Two upright channels on the right side of an instrument rack need something to stand on, between the front rail of a welded frame and a cross member behind it. The front rail's inner face lies at y = 38.1 mm and the cross member's front face at y = 338 mm from the frame's front; the cross member is 38.1 mm high, and all tops must be flush. The uprights cover 32 mm across and 30 mm along the sill, are centred on y = 105 and 297 mm, are welded down, and bring 60 N each; 30 sills are made a year.

The uprights set the width: they cover 32 mm, and a tube 38.1 mm wide leaves 6 mm beside them for a weld. The load asks for very little height. A rectangular tube of 38.1 x 25.4 mm with a 2 mm wall, laid flat, sees a bending moment of about 4 N m and a stress of about 2 MPa.

Laid flat, it also ends 12.7 mm above the cross member's lower edge, so it can be welded all round to that face.

It is sawn square from S235 tube to 299.85 mm, the distance between the two faces. Neither end needs a mitre or a hole.

CAD program (build123d, mm):

```python
"""Rack sill. Here y = 0 is the front rail's inner face, 38.1 mm behind the frame's front, and z = 0 lies 12.7 mm below the flush tops."""

from build123d import *

BACK = (0, 1, 0)
TUBE = 38.1
TUBE_WALL = 2
TUBE_R = 3.5
CROSS_Y = 357  # the cross member's middle, from the frame's front
SILL_H = 25.4
SILL_L = CROSS_Y - 1.5 * TUBE
CUT = Mode.SUBTRACT


def box_section(wide, high, plane):
    with BuildSketch(plane) as sketch:
        RectangleRounded(wide, high, TUBE_R)
        RectangleRounded(wide - 2 * TUBE_WALL, high - 2 * TUBE_WALL, TUBE_R - TUBE_WALL, mode=CUT)
    return sketch.sketch


with BuildPart() as sill:
    extrude(box_section(TUBE, SILL_H, Plane.XZ), SILL_L, dir=BACK)

result = sill.part
```
